The knee lock of a walking brace hangs on this pin. A pawl swings on it and holds the knee by a tooth 21 mm from the knee axis. At 100 N m the pawl pushes 4.8 kN square onto the pin, centred 3.75 mm out from the knee tongue's outer face.

Take the outer face of the aluminium knee tongue as datum. The tongue is 20 mm thick and has an 8 mm hole right through, chamfered 0.3 mm at the datum face. The pawl lies against the datum face; it is 6.8 mm thick with a 10.1 mm bore, turns 6.5 degrees at every step, and must neither bind nor come off. A moving cheek passes close to the tongue's far face, so nothing may stand out there. For service the pin is driven out from that side, through an M6 tapped hole in the cheek that lines up with it when the knee is straight. It runs dry and sees sweat. Twenty a year.

With the pawl outside the tongue, the pin is a cantilever, and bending at the tongue's face decides it. I turn it from 42CrMo4, tempered to 30 HRC, and nickel plate it.

The pawl runs on a 10 mm journal, 7 mm long, which leaves it 0.2 mm of end play. A 13 mm head keeps it on. The journal's shoulder stops the pin at the datum face, so that play doesn't depend on how hard it is pressed in.

The shank is 8 mm with 0.04 mm interference and 17 mm long, ending 3 mm short of the far face. A 4 mm bore from the head, for lightness, stops 5 mm short of the shank's end.

That solid end is for the way out. A drift that passes the cheek's M6 thread is 4.9 mm at most, so with the bore right through it would meet only a ring of 6.3 mm². The press fit lets go at about 7.4 kN (150 MPa of grip on 410 mm², friction 0.12), which would put 1,170 MPa on that ring, well past the steel's yield. The solid end takes the drift at about 390 MPa.

At the shoulder, 4,760 N × 3.75 mm over 47 mm³ gives about 380 MPa. The steel yields at roughly twice that. But every step bends the pin there again, and a sharp corner under the shoulder is where a fatigue crack would start. So that corner has a 0.3 mm radius; the chamfer of the tongue's hole leaves room for it.

CAD program (build123d, mm):

```python
"""Pawl pin."""

import math
from build123d import *

LEAD_IN = 0.3
PRESS = 0.04
PIN_BORE = 4
SOLID_END = 5  # the bore stops this far short of the shank's end, where the drift pushes
SHOULDER_R = 0.3  # in the corner under the shoulder; the chamfer of the tongue's hole clears it
TONGUE_W = 20
PAWL_T = 6.8
PAWL_FLOAT = 0.2
PAWL_PIN_D = 8
PAWL_JOURNAL = 10
PAWL_HEAD_D = 13


def runs(corners, closed=False):
    """Straights (a, b) and bends (a, b, middle, radius, angle) through corners (u, v, radius)."""
    n, out = len(corners), []
    points = [Vector(c[0], c[1]) for c in corners]
    for k, p in enumerate(points):
        r = corners[k][2] if len(corners[k]) > 2 and (closed or 0 < k < n - 1) else 0
        if not r:
            out.append((p, p))
            continue
        before, after = (p - points[k - 1]).normalized(), (points[(k + 1) % n] - p).normalized()
        angle = math.atan2(before.cross(after).Z, before.dot(after))
        if abs(angle) < 1e-6:
            out.append((p, p))
            continue
        reach = r * math.tan(abs(angle) / 2)
        out.append((p - before * reach, p + after * reach, p + (after - before).normalized() * r * (1 / math.cos(angle / 2) - 1), r, math.degrees(angle)))
    chain = []
    for k, bend in enumerate(out):
        if len(bend) > 2:
            chain.append(bend)
        if (closed or k < n - 1) and (out[(k + 1) % n][0] - bend[1]).length > 1e-6:
            chain.append((bend[1], out[(k + 1) % n][0]))
    return chain


def outline(corners):
    """A face bounded by corners (u, v) or (u, v, radius)."""
    face = Face(Wire([Edge.make_line(*r) if len(r) == 2 else Edge.make_three_point_arc(r[0], r[2], r[1]) for r in runs(corners, True)]))
    return face if face.normal_at().Z > 0 else -face


C = LEAD_IN


def shoulder_pin(d, length, journal, journal_l, head, head_t):
    """It is pressed in as far as its shoulder, at z = 0"""
    r, top = (d + PRESS) / 2, journal_l + head_t
    return [(0, -length), (r - C, -length), (r, C - length), (r, 0, SHOULDER_R), (journal / 2, 0), (journal / 2, journal_l), (head / 2, journal_l), (head / 2, top - 0.5),
            (head / 2 - 0.5, top), (PIN_BORE / 2, top), (PIN_BORE / 2, SOLID_END - length), (0, SOLID_END - length)]


PAWL_PIN = shoulder_pin(PAWL_PIN_D, TONGUE_W - 3, PAWL_JOURNAL, PAWL_T + PAWL_FLOAT, PAWL_HEAD_D, 1.5)
profile = PAWL_PIN

with BuildPart() as piece:
    with BuildSketch(Plane.XZ):
        add(outline(profile))
    revolve(axis=Axis.Z)

result = piece.part
```
